The connector box at the back of a robot's base is closed by a flat aluminium plate, 12 mm thick, and the joint needs a seal against dust, coolant splash and traces of oil.

Coordinates start at the plate's centre. The plate measures 270 × 138 mm with 5 mm corners. The box behind it has a milled face with an opening of about 246 × 114 mm. Eight M5 screws pass through the joint at (±128, ±62) and (±45, ±63) mm.

The plate is taken off now and then to wire the connectors, and the seal should come away whole. Both faces are flat, and there is no pressure or motion. Quantity: 400 a year.

Oil traces point to nitrile rubber. The plate is thick and has eight screws, so it can press solid sheet; I take 1 mm, squeezed to 0.8 mm.

The outline follows the plate, 270 × 138 mm, and the window follows the opening, 246 × 114 mm. That leaves a 12 mm band on all sides. The middle screws run along the centre of this band, where a 5.5 mm hole would leave only 3.25 mm of rubber on the inside. Each hole therefore gets an eye that keeps 4 mm there, and bulges slightly into the window at the middle screws.

The piece is flat, so a steel-rule die cuts outline, window and holes in one stroke. It stays in one closed ring, so it lifts off whole when the plate is drawn.

The part in CadQuery (millimetres):

```python
"""Panel gasket."""

import cadquery as cq

GASKET = 1
CLEAR = {2.5: 2.9, 3: 3.4, 4: 4.5, 5: 5.5, 6: 6.6, 8: 9, 10: 11, 12: 13.5, 16: 17.5}


def corners(x, y):
    return [(x, y), (-x, y), (-x, -y), (x, -y)]


BOX_Y = 137
BOX_UNDER = 4
BOX_TOP = 146
BOX_WALL = 14
PANEL_SIZE = (270, 138)
PANEL_HOLES = corners(128, 62) + corners(45, 63)

points = PANEL_HOLES
screw = 5
thickness = GASKET

rim = cq.Workplane("XY").rect(*PANEL_SIZE).extrude(thickness).edges("|Z").fillet(5)
hollow = (
    cq.Workplane("XY")
    .rect(2 * (BOX_Y - BOX_WALL), BOX_TOP - BOX_UNDER - 2 * BOX_WALL)
    .extrude(thickness)
    .edges("|Z")
    .fillet(6)
)
window = hollow.cut(
    cq.Workplane("XY").pushPoints(points).circle(CLEAR[screw] / 2 + 4).extrude(thickness)
)

piece = (
    rim.cut(window)
    .faces(">Z")
    .workplane(origin=(0, 0, 0))
    .pushPoints(points)
    .hole(CLEAR[screw])
)

result = piece
```
